The drive end of a driverless truck needs a cover that gives it a clean face and comes off for service. Heights are from the floor, depths from the foremost face, widths from the centre plane.

- Side panels: outer faces at ±475, front edges 96 deep.
- Below: a steel band, top at 212, with corners of R80.
- Above: a deck, which lifts off first. Its underside is at 1,116 in front and rises 11° to the rear. Its middle stands 20 higher across ±165, and slopes down to ±200.
- A light window, 408 × 26 mm with R6 corners, from 268 to 676, on the centre.
- Two lamps, 21 high, at 237, wrap the corners from 380 out to a depth of 66.
- A stop button at 1,051 sits in its own bonded plate in front. Its nut needs 44.
- Behind: a lever reaches forward to a depth of 50.
- Four brackets, bonded inside the cover at 430 and 925, are screwed to the side frames.
- Knocks from hands and knees; indoors.
- 200 a year, with little money for tools.

A shell 950 mm wide and some 900 high is a costly thing to injection-mould, and 200 a year won't repay the tool. I vacuum-form it from 4 mm ABS sheet, rout the openings and paint it. The drawn wall is about 3 mm.

Forming sets the rest. The sides open to the rear by 2°, the corners follow the band's R80, and the upper rim is rounded to 14 mm. The depth stops at 95, a millimetre short of the side panels. The lower edge ends 1 mm above the band.

The button's plate needs a seat, so the face is recessed by 3 mm there. The recess runs on into two wings with a fine seam round them. Its edges slope at 18°, as formed sheet takes no sharp step. Each front corner has a shallow facet.

The router then cuts the light window, a 22 mm slot round each corner for the lamps, and a 44 mm hole for the button's nut. It also sinks the seam with a 6 mm ball-nosed cutter, as the forming tool has none. The seam is 1.5 mm deep and leaves half the wall.

Plain 3 mm sheet is too weak for knocks at the lower edge: it is free for some 790 mm between the corners, and a push of 50 N would bow it in by 10 mm or more, behind the band. So I bond an aluminium angle of 20 × 20 × 2 mm, 720 mm long, inside along the middle of that edge. It lies flush with the edge and stops short of the lamps. With 70,000 N/mm² and a second moment of 2,880 mm⁴, the angle alone, taken over the whole 790 mm, bows by 50 × 790³ / (48 × 70,000 × 2,880) = 2.5 mm. That is less than the band's 3 mm, so the edge stays above the band. The program draws the angle in one with the sheet.

CAD program (build123d, mm):

```python
"""Front cover."""

import math
from functools import cache
from build123d import *

HALF = 950 / 2
DEPTH = 345
CORNER_R = 80
SHOULDER, SLOPE = 1116, 11  # the deck rises to the rear
CREST_H, CREST_FOOT, CREST_TOP, CREST_R = 20, 200, 165, 20
COVER_D, COVER_T, COVER_EDGE_R, COVER_DRAFT = 95, 3, 14, 2
RECESS, RAMP = 3, 18  # the wings' depth, and the slope of their edges, as formed sheet takes no sharp step
WINGS = [(66, 792), (93, 637), (152, 637), (374, 1200)]
WING_SEAM_R, WING_SEAM_D, WING_SEAM_OFF, WING_SEAM_BEND = 3, 1.5, 4, 5
FACET_Z, FACET_ANGLE, FACET_DEPTH = (335, 880), 53, 3
STRIP_W, STRIP_Z, STRIP_R = 26, (268, 676), 6
LAMP_X, LAMP_Y, LAMP_Z, LAMP_H, LAMP_R = 372, 70, 237, 22, 9
STOP_Z = 1051
BUTTON_NUT_HOLE = 44
SEAM = 1
BAND_TOP = 212
EDGE_ANGLE = (20, 2, 720)  # aluminium, bonded inside the lower edge: legs, thickness, length
X, Y, Z = Vector(1, 0, 0), Vector(0, 1, 0), Vector(0, 0, 1)
CUT = Mode.SUBTRACT
DECK = Plane((0, 0, SHOULDER), X, Z.rotate(Axis.X, SLOPE))


def tan(degrees):
    return math.tan(math.radians(degrees))


def both(points):
    """The points and their mirror images; half an outline becomes a whole one."""
    return [*points, *((-u, v) for u, v in reversed(points))]


def across(y):
    """Sketch plane (x, z) at y; it extrudes to the front."""
    return Plane.XZ.offset(-y)


def level(z):
    return Plane.XY.offset(z)


def area(u0, u1, v0, v1, r=0, mode=Mode.ADD):
    with Locations(((u0 + u1) / 2, (v0 + v1) / 2)):
        if r:
            RectangleRounded(abs(u1 - u0), abs(v1 - v0), r, mode=mode)
        else:
            Rectangle(abs(u1 - u0), abs(v1 - v0), mode=mode)


def outline(points, mode=Mode.ADD):
    """A polygon in the open sketch; a third number rounds that corner."""
    turning = sum(a[0] * b[1] - a[1] * b[0] for a, b in zip(points, [*points[1:], points[0]]))
    with BuildSketch(mode=Mode.PRIVATE) as shape:
        Polygon(*(p[:2] for p in points[:: 1 if turning > 0 else -1]), align=None)
        for u, v, *radius in points:
            if any(radius):
                fillet(shape.vertices().sort_by_distance((u, v, 0))[0], radius[0])
    add(shape.sketch, mode=mode)


def rounded(points, r):
    return [(u, v, r) for u, v in points]


def beside(before, point, after, by):
    """The corner of a path, moved to its left; and which way the path turns there."""
    first, second = (Vector(point) - Vector(before or point)), (Vector(after or point) - Vector(point))
    first, second = (first if before else second).normalized(), (second if after else first).normalized()
    shift = Z.cross(first + second) * (by / (1 + first.dot(second)))
    return point[0] + shift.X, point[1] + shift.Y, first.cross(second).Z


def crest(lift, more=0):
    """The deck's cross-section from right to left, raised by lift, and its middle by so much more."""
    shift = lift * math.tan(math.atan2(CREST_H, CREST_FOOT - CREST_TOP) / 2) + 4 * more
    right = [(HALF + 40, lift, 0), (CREST_FOOT + shift, lift, CREST_R - lift), (CREST_TOP + shift, CREST_H + lift + more, CREST_R + lift)]
    return [*right, *((-x, z, r) for x, z, r in reversed(right))]


def cover_side(inset, y):
    return HALF - inset + (y - COVER_D) * tan(COVER_DRAFT)


def cover_blank(inset, front, depth, bottom, rim_r):
    """Round corners, the deck's slope on top, and a round rim."""
    with BuildPart() as body:
        with BuildSketch(level(bottom)):
            outline([*both([(cover_side(inset, depth), depth)]), *rounded(both([(-cover_side(inset, front), front)]), CORNER_R - inset)])
        extrude(amount=SHOULDER)
        with BuildSketch(Plane(DECK.origin - DECK.y_dir * 50, X, -DECK.y_dir)):
            outline([*crest(-inset), (-HALF - 40, 300), (HALF + 40, 300)])
        extrude(amount=-DEPTH, mode=CUT)
        rim = [e for e in body.edges() if e.bounding_box().min.Z > SHOULDER - 10 and e.center().Y < depth - 1]
        upright = [e for f in body.faces() if abs(f.normal_at().Z) < 0.01 for e in f.edges()]
        fillet([e for e in rim if any(e.is_same(u) for u in upright)], rim_r - inset)
    return body.part


@cache
def wing_seam(side):
    """The seam's middle line (x, z), from under the button's plate, round one wing and out over the rim."""
    path = [beside(a, b, c, -WING_SEAM_OFF)[:2] for a, b, c in zip([None, *WINGS], WINGS, [*WINGS[1:], None])]
    path[0] = tuple(Vector(path[0]) * 1.1 - Vector(path[1]) * 0.1)[:2]
    with BuildLine(mode=Mode.PRIVATE) as line:
        FilletPolyline(*((side * x, z) for x, z in path), radius=WING_SEAM_BEND)
    return line.wire()


@cache
def cover_body(inset, depth, bottom):
    """The front cover as a solid, inset from its outer face; inset by the wall it is the forming tool."""
    ramp, spread, wings = 1 / tan(RAMP), inset * tan(RAMP / 2), both(WINGS)
    with BuildPart() as recess:  # the two wings and the seat of the button's plate
        for y in (-1, COVER_EDGE_R / 2):
            with BuildSketch(across(inset + y)):
                outline([beside(a, b, c, y * ramp - spread)[:2] for a, b, c in zip([wings[-1], *wings], wings, [*wings[1:], wings[0]])])
        loft(ruled=True)
        add(cover_blank(inset, inset + RECESS, depth, bottom, COVER_EDGE_R - RECESS), mode=CUT)
    with BuildPart() as body:
        add(cover_blank(inset, inset, depth, bottom, COVER_EDGE_R))
        for side in () if inset else (-1, 1):
            path = across(WING_SEAM_D - WING_SEAM_R).location * wing_seam(side)
            with BuildSketch(Plane(path @ 0, (path % 0).cross(Y), path % 0)) as section:
                Circle(WING_SEAM_R)
            sweep(section.sketch, path, mode=CUT)
        add(recess.part, mode=CUT)
        # corner facets
        centre = Vector(cover_side(0, 0) - CORNER_R * tan(45 - COVER_DRAFT / 2), CORNER_R)
        floor, run = CORNER_R - inset - FACET_DEPTH, 10
        for sx in (-1, 1):
            out = Vector(sx * math.sin(math.radians(FACET_ANGLE)), -math.cos(math.radians(FACET_ANGLE)))
            with BuildSketch(Plane((sx * centre.X, centre.Y, 0), out, out.cross(Z))):
                low, high = FACET_Z[0] - spread, FACET_Z[1] + spread
                outline([(floor, low), (floor + run, low - run * ramp), (floor + run, high + run * ramp), (floor, high)])
            extrude(amount=CORNER_R / 2, both=True, mode=CUT)
    return body.part


@cache
def make_front_cover():
    with BuildPart() as cover:
        add(cover_body(0, COVER_D, BAND_TOP + SEAM))
        add(cover_body(COVER_T, COVER_D + 5, BAND_TOP - 5), mode=CUT)
        with BuildSketch(across(LAMP_Y)):
            area(-STRIP_W / 2, STRIP_W / 2, *STRIP_Z, STRIP_R)
            for sx in (-1, 1):
                area(sx * LAMP_X, sx * (HALF + 20), LAMP_Z - LAMP_H / 2, LAMP_Z + LAMP_H / 2, LAMP_R)
            with Locations((0, STOP_Z)):
                Circle(BUTTON_NUT_HOLE / 2)
        extrude(amount=LAMP_Y, mode=CUT)
        # the lower edge's angle, drawn in one with the sheet
        leg, t, length = EDGE_ANGLE
        for deep, high in ((leg, t), (t, leg)):
            with BuildSketch(level(BAND_TOP + SEAM)):
                area(-length / 2, length / 2, COVER_T, COVER_T + deep)
            extrude(amount=high)
    return cover.part


result = make_front_cover()
```
